- Purpose: joins the two belt stages of a small robot's shoulder drive, turning upright at up to 60 rpm.
- Datum: the outer face of the lower bearing's inner ring; up is positive.
- Two ball bearings, bore 5, width 5. The upper one's outer face is at 33.5. The shaft must slide through both.
- Below the datum, a plastic toothed wheel 7.6 long bears on the lower ring. Above 33.5, a plastic pinion 10.6 long bears on the upper ring. Both have a bore of 4.91 with a flat 2.0 from the axis, and are pressed on.
- Torque between them: 0.16 N m rated, 0.33 N m in a stall.
- The pinion's belt pulls sideways with up to 64 N, centred at 39.4.
- Dry rooms; 30,000 a year.

The two pulleys can locate the shaft along its length, since each bears on an inner ring. So it needs no collar or groove: it is a plain pin, 7.6 + 33.5 + 10.6 = 51.7 mm long, with 0.3 mm chamfers.

I turn it from stainless 303 and grind it to 4.99 mm, so that it slides through the 5 mm bearings and still presses into the 4.91 mm bores. The ends are knurled before grinding, which keeps the knurl within the ground size.

Each end has a flat, 0.5 mm deep and exactly as long as its pulley, so the bearings sit on full round. The flats carry the torque.

The worst bending is at the upper bearing: 64 N x 8.4 mm = 540 N mm, or about 44 MPa in a 5 mm shaft. That is low for this steel.

The part in build123d (millimetres):

```python
"""Shoulder countershaft. Its lower end lies on z = 0, so the brief's datum is at z = 7.6. Sizes that end in _Z are heights above the robot's table."""

from build123d import *

GAP = 0.2  # on each side of a belt
SLIP = 0.01  # off a shaft that a bearing slides onto
BELT_W = 6
WIDE_BELT_W = 9
PULLEY_FACE, WIDE_FACE = BELT_W + 2 * GAP, WIDE_BELT_W + 2 * GAP
PULLEY_FLANGE = 0.8
PULLEY_BOSS = 0.4
PULLEY_L, WIDE_PINION_L = PULLEY_BOSS + PULLEY_FLANGE + PULLEY_FACE, PULLEY_BOSS + PULLEY_FLANGE + WIDE_FACE
SHAFT_D, SHAFT_FLAT = 5, 0.5
SMALL_BEARING = (5, 11, 5, 12.5, 1, 7)
DECK_Z = 56.5
TOWER_TOP_Z = 88
UP = (Align.CENTER, Align.CENTER, Align.MIN)
SHOULDER_SHAFT_Z = (DECK_Z - SMALL_BEARING[4] - PULLEY_L, TOWER_TOP_Z + SMALL_BEARING[4] + WIDE_PINION_L)
length = SHOULDER_SHAFT_Z[1] - SHOULDER_SHAFT_Z[0]
upper_flat = WIDE_PINION_L

with BuildPart() as shaft:
    Cylinder((SHAFT_D - SLIP) / 2, length, align=UP)
    chamfer(shaft.edges().filter_by(GeomType.CIRCLE), 0.3)
    for z, flat in ((0, PULLEY_L), (length - upper_flat, upper_flat)):
        with Locations((0, SHAFT_D / 2 - SHAFT_FLAT, z)):
            Box(SHAFT_D, SHAFT_D, flat, align=(Align.CENTER, Align.MIN, Align.MIN), mode=Mode.SUBTRACT)

result = shaft.part
```
